Closes a mower's right wheel gearbox and carries the wheel's outer bearing. Mm from the axle: x forward, z up, y outward from the chassis face.
- The case meets it at y 28.8 at the fixing points only; the case's rim ends at y 27.5, and a 2 mm foam gasket is squeezed into the gap. Outline: a belt round radius 37 at 73/22, 35.5 at 19.3/40.6 and 42 at 0/0.
- Fixing points: 97/54.5, 111/5.5, 40/−34, −35/−30, −38/25 for 3.9 mm screws, and 100.5/29, 82/−5, 67/50 for 2.9 mm screws on sealing washers.
- Bearing 26 × 8 from y 28.8; outside it, a shaft seal 22 × 5. Load 120 N.
- Gear pins Ø6 end at y 29.5. The one at 44.3/13.3 is loose in the case and must be held here; its gear ends at y 18.6. The one at 19.3/40.6 has its gear up to y 26.3.
- The wheel turns from y 37 outward; within radius 17 there is room to y 49.
- Mud, rain, stones. 30,000 a year.

Bearing and pins have to keep their distance from the gears below, so the cover is moulded in glass-filled PA6, with the bearing seat bored afterwards to 25.95 mm.

The plate is 3 mm thick. Ribs 1.8 mm thick rise to y 35, eight of them round the bearing and more over the motor. They stiffen the plate and stay 2 mm clear of the wheel; the hub in which those over the motor meet rises to y 35.5 and stays 1.5 mm clear.

The bearing seat is 0.2 mm deeper than the bearing, so that closing the case can't load the two bearings against each other. A neck beyond it takes the shaft seal and ends at y 43.3, inside the wheel's room.

Only this piece grips the first pin. A boss reaches down to just above its gear and grips it over about 10 mm. The second needs only a short seat, 3 mm, because the case holds it too.

The two front fixing points stand on lobes with short webs.

The part in CadQuery (millimetres):

```python
"""Right gear cover.

Here x runs rearward and y up, with the axle at (0, 84). Heights count from the mower's middle plane, 100 mm inside the chassis face.
The left cover is built with z outward, then mirrored, so that outward is -z in the result: the brief's y 28.8 lies at z = -128.8.
"""

import math
import cadquery as cq

SIDES = (-1, 1)  # left, right
DRAFT = 0.7
LEAD_IN = 0.5  # chamfer at the mouth of a seat
CLEAR = 4.4
SMALL_CLEAR = 3.3
AXLE, MOTOR_AXIS = (0, 84), (-73, 106)
STAGES = [(0.8, 14, 61), (1, 14, 60), (1.25, 14, 58)]  # module, pinion, wheel
STAGE_H = [(106.5, 111.5), (112.3, 118.3), (119, 126)]  # faces of the three wheels
CASE_FLOOR = 103.5
COVER_IN = 128.8
COVER_OUT = 131.8
COVER_RIB = 135
CASE_R = (37, 35.5, 42)
EAR_R = 5.5
CASE_EARS = [(-97, 138.5), (-111, 89.5), (-40, 50), (35, 54), (38, 109)]
COVER_SCREWS = [(-100.5, 113), (-82, 79), (-67, 134)]
COVER_HUB_R, COVER_RING_R, COVER_RIB_ANGLES = 8.5, 22, range(103, 260, 30)
COVER_BOSS, COVER_BOSS_R, COVER_DIMPLE, COVER_RUN, COVER_LOBE = (-60.5, 109), 15.5, (-97, 93), 22, (51, 26, 12)  # a lobe's reach and spread; angle of its webs
GEAR_PIN = (6, 28)
PIN_FOOT = 101.5
BEARING = (10, 26, 8)
LIP_SEAL = (14, 22, 5)
BEARING_SEAT, END_FLOAT = BEARING[1] - 0.05, 0.2  # bored after moulding


def tan(degrees):
    return math.tan(math.radians(degrees))


def polar(r, degrees, about=(0, 0)):
    return (about[0] + r * math.cos(math.radians(degrees)), about[1] + r * math.sin(math.radians(degrees)))


def outline(corners, inset=0.0, z=0.0):
    """A convex wire through corners (x, y, radius), listed anticlockwise, drawn in by inset."""
    points = [cq.Vector(c[0], c[1]) for c in corners]
    runs = []
    for before, here, after, corner in zip(points[-1:] + points[:-1], points, points[1:] + points[:1], corners):
        a, b = (here - before).normalized(), (after - here).normalized()
        here = here + cq.Vector(-a.y - b.y, a.x + b.x) * (inset / (1 + a.dot(b))) + cq.Vector(0, 0, z)
        if len(corner) > 2:
            half = math.acos(a.dot(b)) / 2
            radius = corner[2] - inset
            reach = radius * math.tan(half)
            runs.append([here - a * reach, here + (b - a).normalized() * (radius * (1 / math.cos(half) - 1)), here + b * reach])
        else:
            runs.append([here])
    edges = []
    for run, following in zip(runs, runs[1:] + runs[:1]):
        if len(run) > 1:
            edges.append(cq.Edge.makeThreePointArc(*run))
        edges.append(cq.Edge.makeLine(run[-1], following[0]))
    return cq.Wire.assembleEdges(edges)


def prism(corners, wide, narrow, inset=0.0, draft=DRAFT):
    """A drafted block over corners: full size at the height wide, drawn in toward the height narrow."""
    ends = [outline(corners, inset, wide), outline(corners, inset + abs(narrow - wide) * tan(draft), narrow)]
    return cq.Workplane(obj=cq.Solid.makeLoft(ends, True))


def bosses(places, d, tip, root, draft=DRAFT):
    """Round bosses, d across at the height tip and wider toward root; subtracted, they are drafted pockets."""
    low, high = sorted((tip, root))
    radii = [d / 2 + abs(z - tip) * tan(draft) for z in (low, high)]
    cone = cq.Solid.makeCone(*radii, high - low)
    return cq.Workplane("XY", origin=(0, 0, low)).pushPoints(places).eachpoint(lambda loc: cone.moved(loc))


def holes(places, d, start, end):
    return cq.Workplane("XY", origin=(0, 0, start)).pushPoints(places).circle(d / 2).extrude(end - start)


def lead_ins(places, d, mouth, way, size=LEAD_IN):
    """Chamfers the mouths of holes; way is 1 where the holes run upward from there, and -1 where downward."""
    return bosses(places, d - 0.2, mouth + way * (size + 0.1), mouth, 45)


def rib(a, b, thick, tip, root, draft=0.55):
    """A drafted rib from a to b, thick at the height root."""
    length, inset = math.dist(a, b), abs(tip - root) * tan(draft)
    plane = cq.Plane(
        origin=((a[0] + b[0]) / 2, (a[1] + b[1]) / 2, root),
        xDir=(b[0] - a[0], b[1] - a[1], 0),
        normal=(0, 0, 1),
    )
    return (
        cq.Workplane(plane)
        .rect(length, thick)
        .workplane(offset=tip - root)
        .rect(length - 2 * inset, thick - 2 * inset)
        .loft(ruled=True)
    )


def bearing_to(a, b):
    return math.degrees(math.atan2(b[1] - a[1], b[0] - a[0]))


CENTRES = [module * (pinion + wheel) / 2 for module, pinion, wheel in STAGES]
FIRST_PIN = polar(CENTRES[0], bearing_to(MOTOR_AXIS, AXLE), MOTOR_AXIS)
SPAN = math.dist(FIRST_PIN, AXLE)
SECOND_PIN = polar(CENTRES[2], bearing_to(AXLE, FIRST_PIN) - math.degrees(math.acos((CENTRES[2] ** 2 + SPAN**2 - CENTRES[1] ** 2) / (2 * CENTRES[2] * SPAN))), AXLE)


def case_outline(inset, z):
    """The belt round the three chambers of the gear case."""
    rounds = [(place, r - inset) for place, r in zip((MOTOR_AXIS, SECOND_PIN, AXLE), CASE_R)]
    ways = [bearing_to(a, b) + math.degrees(math.acos((ra - rb) / math.dist(a, b))) for (a, ra), (b, rb) in zip(rounds, rounds[1:] + rounds[:1])]
    belt = cq.Workplane("XY", origin=(0, 0, z)).moveTo(*polar(rounds[0][1], ways[-1], rounds[0][0]))
    for k, (place, r) in enumerate(rounds):
        come, go, (following, r_next) = ways[k - 1], ways[k], rounds[(k + 1) % 3]
        belt = belt.threePointArc(polar(r, come - (come - go) % 360 / 2, place), polar(r, go, place))
        belt = belt.lineTo(*polar(r_next, go, following))
    return belt.close().val()


def case_block(inset, wide, narrow):
    ends = [case_outline(inset, wide), case_outline(inset + abs(wide - narrow) * tan(DRAFT), narrow)]
    return cq.Workplane(obj=cq.Solid.makeLoft(ends, True))


def make_left_gear_cover():
    shoulder = COVER_IN + BEARING[2]
    seal_top = shoulder + 1.5 + LIP_SEAL[2]
    (x, y), (reach, spread, web) = MOTOR_AXIS, COVER_LOBE
    hoop = [
        (x - COVER_RING_R, y - COVER_RING_R, COVER_RING_R - 0.01),
        (x + COVER_RUN + 4, y - COVER_RING_R),
        (x + COVER_RUN + 4, y + COVER_RING_R),
        (x - COVER_RING_R, y + COVER_RING_R, COVER_RING_R - 0.01),
    ]
    ring = (
        prism(hoop, COVER_OUT - 1, COVER_RIB - 0.5, -1.1, 3)
        .cut(prism(hoop, COVER_RIB - 0.5, COVER_OUT - 1, 0.9, 3))
        .cut(cq.Workplane("YZ", origin=(x + COVER_RUN, y, COVER_OUT)).rect(60, 20).extrude(10))
    )

    axle_hub = (
        cq.Workplane("XZ", origin=(*AXLE, 0))
        .polyline([(0, COVER_IN + 1), (16.3, COVER_IN + 1), (16.1, shoulder + 0.5), (14.3, shoulder + 2.5), (14.1, seal_top), (0, seal_top)])
        .close()
        .revolve(360, (0, 0), (0, 1))
    )
    hub_foot = cq.selectors.BoxSelector(
        (AXLE[0] - 17, AXLE[1] - 17, COVER_OUT - 0.1),
        (AXLE[0] + 17, AXLE[1] + 17, COVER_OUT + 0.1),
        boundingbox=True,
    )
    cover = (
        case_block(0, COVER_IN, COVER_OUT)
        .union(bosses(CASE_EARS, 2 * EAR_R, COVER_OUT, COVER_IN))
        .union(axle_hub)
        .edges(hub_foot)
        .fillet((COVER_OUT - COVER_IN) / 2)
    )

    # The two front ears stand on lobes, between short webs
    for a in (bearing_to(MOTOR_AXIS, ear) for ear in CASE_EARS[:2]):
        lobe = [polar(CASE_R[0] - 1, a - spread, MOTOR_AXIS), (*polar(reach, a, MOTOR_AXIS), 8), polar(CASE_R[0] - 1, a + spread, MOTOR_AXIS)]
        cover = cover.union(prism(lobe, COVER_IN, COVER_OUT))
        for s in SIDES:
            start, end = (polar(CASE_R[0] + k, a + s * web, MOTOR_AXIS) for k in (-1.5, 3))
            cover = cover.union(rib(start, end, 1.6, COVER_OUT + 2, COVER_OUT - 1))

    # Hub, round boss, ring and spokes over the motor; spokes round the axle's bearing
    cover = (
        cover.union(bosses([MOTOR_AXIS], 2 * COVER_HUB_R, COVER_RIB + 0.5, COVER_IN + 1))
        .union(bosses([COVER_BOSS], 2 * COVER_BOSS_R, COVER_RIB - 1, COVER_IN + 1))
        .union(ring)
    )
    spokes = [(MOTOR_AXIS, COVER_HUB_R - 1, COVER_RING_R + (1 if k % 3 == 2 else 9), a) for k, a in enumerate(COVER_RIB_ANGLES)]
    spokes += [(AXLE, 15, CASE_R[2] - 4, a) for a in range(0, 360, 45)]
    for place, start, end, a in spokes:
        cover = cover.union(rib(polar(start, a, place), polar(end, a, place), 1.8, COVER_RIB, COVER_OUT - 1))
    cover = (
        cover.cut(bosses([MOTOR_AXIS], 2 * COVER_HUB_R - 5.5, COVER_RIB - 2.3, COVER_IN))
        .cut(bosses([COVER_BOSS], 2 * COVER_BOSS_R - 5.5, COVER_RIB - 3.8, COVER_IN))
        .cut(holes([COVER_DIMPLE], 3, COVER_OUT - 1.2, COVER_OUT))
    )

    for place, (low, high) in zip((FIRST_PIN, SECOND_PIN), STAGE_H[1:]):
        cover = cover.union(bosses([place], GEAR_PIN[0] + 5, high + 0.6, COVER_IN + 1))
        cover = cover.cut(lead_ins([place], GEAR_PIN[0] - 0.02, high + 0.6, 1, 0.4))
    return (
        cover.cut(holes([FIRST_PIN, SECOND_PIN], GEAR_PIN[0] - 0.02, CASE_FLOOR, PIN_FOOT + GEAR_PIN[1] + 0.5))
        .cut(holes([AXLE], BEARING_SEAT, COVER_IN, shoulder + END_FLOAT))
        .cut(holes([AXLE], 19, shoulder, seal_top))
        .cut(holes([AXLE], LIP_SEAL[1], seal_top - LIP_SEAL[2], seal_top))
        .cut(lead_ins([AXLE], BEARING_SEAT, COVER_IN, 1))
        .cut(lead_ins([AXLE], LIP_SEAL[1], seal_top, -1))
        .cut(holes(CASE_EARS, CLEAR, COVER_IN, COVER_OUT))
        .cut(holes(COVER_SCREWS, SMALL_CLEAR, COVER_IN, COVER_OUT))
    )


result = make_left_gear_cover().mirror("XY")
```
